All places are in mm from the floor under the drive axle's middle: x sideways, y rearward, z up.
- The part closes the tail of a robot's base and carries what faces the charging dock.
- Front cover ends at y 128, with a flank 190 out at z 116.
- Two uprights of the frame pass the deck at x ±135 to ±155, rear faces at y 128. The 1.5 mm foam tape round them reaches x ±156 and fills the seam there.
- Tabs with M4 threads: y 145 and 205, z 116, both sides, faces 186 out, leaning in 3°.
- Charging block, 190 × 44, centred at z 125, on M4 studs at x ±18 and ±74.
- Dock receiver, 22 thread: x 0, z 185. Two sonars, 22 thread: x ±75, z 224.
- Two drop sensors behind the skin look down and out at x ±100, z 165, each on two 2.9 screws.
- The battery tray inside reaches y 258, up to z 111; the pack comes out this way.
- The chassis lip stands inside the end, up to z 96: its rear face is at y 276 at z 34 and leans in 10°. The safety edge below reaches up to z 33.
- The body above starts at z 268; its rear wall's inside is at y 235, and its side walls' insides are at x ±154 at the seam, closing in by 3° to the rear. Its drips must stay out of the base.
- Indoor use, 100 a year.

This cover comes off whenever the battery does, so it is light and held by only four M4 screws in the flanks. I form it from 10 mm ABS sheet, in one draw with the front cover, and saw the two apart. The draw makes about 0.57 m² of skin from 0.22 m² of plan, 2.6 times as much, so the wall comes out at about 3.8 mm on average, near the 3.6 mm drawn, and thinner in the corners. At 100 a year a moulding tool would not pay.

It runs from y 129, a 1 mm seam behind the front cover, to y 282 at the hem. The end leans in by 10°, which frees it from the tool and still clears the battery tray by about 7 mm and the chassis lip by 2 mm.

Everything with a 22 mm thread gets the same 22.5 mm hole, and so do the two drop sensors' windows: five holes, one cutter. The charging block has four 4.5 mm holes, and each drop sensor's holder two of 3.4 mm.

On top, a 17 mm rim ends at y 231, just inside the body's rear wall. Water that runs down that wall lands behind the rim and drains off the deck.

A bare seam across the deck is open on each side, from the upright's foam at x ±156 out to the flank, and what runs down the body's side walls can drip through that 1 mm into the base. So the cover's front edge there carries a strip of self-adhesive closed-cell foam, 3 mm wide and 1.5 mm thick, which the seam squeezes to 1 mm. Each strip starts at x ±154, where it presses on the foam round the upright's corner, and runs over the deck's rounded edge to z 230 on the flank, about 43 mm in all. The strips are bought tape, so the model below shows the bare edge.

The part in CadQuery (millimetres):

```python
"""Rear cover. ."""

import math
import cadquery as cq

CLEAR = {2: 2.4, 2.5: 2.9, 3: 3.4, 4: 4.5, 5: 5.5, 6: 6.6}
PANEL_HOLE = 22.5
DRAFT = 3
BASE_W, BASE_L, HEM_Z, BASE_TOP, BASE_WALL, END_DRAFT = 388, 564, 34, 248, 3.6, 10
BASE_R, BASE_EDGE, SEAM = 45, 10, 1
UPSTAND_X, UPSTAND_Y, UPSTAND_TOP, UPSTAND_R, UPSTAND_FOOT, UPSTAND_DRAFT = 148, (-172, 231), 265, 24, 2.5, 5
SONAR_X = 75
SONAR_Z = 224
DOCK_Z = 125
DOCK_X = 46
DOCK_PITCH = 56
DOCK_EYE_Z = 185
COVER_SCREW_Y = (145, 205)
COVER_SCREW_Z = 116
DROP_EARS = 28
DROP_SPLAY = 30
DROP_X = 100
DROP_REAR_Z = 165
HOLDER_SCREW_Y = 21
BAR_D = 40
UPRIGHT_Y = 108


def sin(a):
    return math.sin(math.radians(a))


def cos(a):
    return math.cos(math.radians(a))


def tan(a):
    return math.tan(math.radians(a))


FRAME_Y = UPRIGHT_Y + BAR_D / 2
COVER_SEAM_Y = FRAME_Y + SEAM / 2
BOTH = (1, -1)


def base_side(z, inset=0):
    """Half of the base's width at a height, so far inside its skin."""
    return BASE_W / 2 - (z - HEM_Z) * tan(DRAFT) - inset / cos(DRAFT)


def base_end(z, inset=0):
    """Half of its length."""
    return BASE_L / 2 - (z - HEM_Z) * tan(END_DRAFT) - inset / cos(END_DRAFT)


def on_base_end(x, z):
    return cq.Workplane(cq.Plane((x, base_end(z), z), (-1, 0, 0), (0, cos(END_DRAFT), sin(END_DRAFT))))


def on_base_side(s, z):
    return cq.Workplane(cq.Plane((s * base_side(z), 0, z), (0, 1, 0), (s * cos(DRAFT), 0, sin(DRAFT))))


DOCK_HOLES = [(s * DOCK_X + t * DOCK_PITCH / 2, 0) for s in BOTH for t in BOTH]
HOLDER_HOLES = [(s * DROP_EARS / 2, HOLDER_SCREW_Y) for s in BOTH]


def pierce(face, d, points=((0, 0),)):
    """Cutters for holes through the wall that also start clear of the face."""
    return face.workplane(offset=1).pushPoints(points).circle(d / 2).extrude(-(BASE_WALL + 2))


def base_plan(z, inset):
    plan = cq.Sketch().rect(2 * base_side(z, inset), 2 * base_end(z, inset)).vertices().fillet(BASE_R - inset)
    return plan.moved(cq.Location((0, 0, z)))


def base_form(inset, z0):
    """The base's skin from the height z0 up, or a surface so far inside it."""
    return (
        cq.Workplane("XY")
        .placeSketch(base_plan(z0, inset), base_plan(BASE_TOP - inset, inset))
        .loft(ruled=True)
        .faces(">Z")
        .edges()
        .fillet(BASE_EDGE - inset)
    )


def upstand_plan(z, inset):
    """The rim's outline at a height; its pointed front lies on the front cover."""
    inset = inset / cos(UPSTAND_DRAFT) + (z - BASE_TOP) * tan(UPSTAND_DRAFT)
    x, prow, rear = UPSTAND_X - inset, UPSTAND_Y[0] + inset / cos(45), UPSTAND_Y[1] - inset
    points = [(0, prow), (x, prow + x), (x, rear), (-x, rear), (-x, prow + x), (0, prow)]
    plan = cq.Sketch().polygon(points).vertices().fillet(UPSTAND_R - inset)
    return plan.moved(cq.Location((0, 0, z)))


def cover_form(inset, z0):
    """The base with the upstand of its deck, which stands inside the body's walls, so that what runs down them drains outward."""
    deck = BASE_TOP - inset
    upstand = (
        cq.Workplane("XY")
        .placeSketch(upstand_plan(deck, inset), upstand_plan(UPSTAND_TOP + BASE_EDGE, inset))
        .loft(ruled=True)
    )
    form = base_form(inset, z0).union(upstand)
    foot = form.faces("|Z").faces(">Z[1]").val().innerWires()[0].Edges()
    return form.newObject(foot).fillet(UPSTAND_FOOT + inset)


# 1 mm behind the front cover; foam tape on this edge seals the deck's seam from x 154 outward
rear = cq.Workplane("XY", origin=(0, COVER_SEAM_Y + SEAM / 2, 0)).box(
    2 * BASE_W, BASE_L, UPSTAND_TOP, centered=(True, False, False)
)

cover = cover_form(0, HEM_Z).cut(cover_form(BASE_WALL, HEM_Z - 5)).intersect(rear)

cover = cover.cut(pierce(on_base_end(0, DOCK_EYE_Z), PANEL_HOLE))
cover = cover.cut(pierce(on_base_end(0, DOCK_Z), CLEAR[4], DOCK_HOLES))
for s in BOTH:
    window = on_base_end(s * DROP_X, DROP_REAR_Z)
    holder = window.transformed(rotate=(0, 0, -s * DROP_SPLAY))
    cover = (
        cover.cut(pierce(on_base_end(s * SONAR_X, SONAR_Z), PANEL_HOLE))
        .cut(pierce(window, PANEL_HOLE))
        .cut(pierce(holder, CLEAR[3], HOLDER_HOLES))
        .cut(pierce(on_base_side(s, COVER_SCREW_Z), CLEAR[4], [(y, 0) for y in COVER_SCREW_Y]))
    )

result = cover
```
